- The moving stop of a lifting arm: it slides along a rod and meets a buffer at each end of the travel.
- Datum: the block's centre.
- Rod: M16, passing through the centre.
- Buffers: rings 50 mm across on the rod, one on each side.
- Pivot: two hardened 20 × 28 mm pins on one axis, square to the rod. They turn in 10 mm cheeks whose inner faces are 58 mm apart.
- Room: between the cheeks; a tube's surface lies 42 mm from the pivot axis.
- Load: up to 70 kN from either buffer, shared by the pins.
- 60 a year, exposed to workshop dust.

The pins decide the material. Each carries 35 kN in its cheek, 6 mm outside the block, and is held over 17 mm. The mean pressure is 103 MPa, but the tipping adds about 530 MPa at the mouth of the hole. S355 would yield there. 42CrMo4 at 750 MPa does not.

The block is sawn from bar, 36 × 50 × 56 mm. Its 50 × 56 mm faces support the whole buffer, and 56 mm leaves 1 mm beside each cheek. The corners swing 31 mm from the pivot, clear of the tube.

One 19.96 mm hole runs right through, so both press-fitted pins are in line. A 16.5 mm hole crosses it for the rod. The pins stop 11 mm from the centre, about 3 mm short of that hole.

The model, in CadQuery:

```python
"""Swivel block. The pins' axis is z and the rod runs along x. The origin is the middle of one end face, so the block's centre is at z = 28."""

import cadquery as cq

SWIVEL_W = 36
SWIVEL_L = 56
TRUNNION_D = 20
BUFFER_D = 50

result = (
    cq.Workplane("XY")
    .box(SWIVEL_W, BUFFER_D, SWIVEL_L, centered=(True, True, False))
    .faces(">Z")
    .workplane(origin=(0, 0, 0))
    .hole(TRUNNION_D - 0.04)
    .faces(">X")
    .workplane(origin=(0, 0, SWIVEL_L / 2))
    .hole(16.5)
)
```
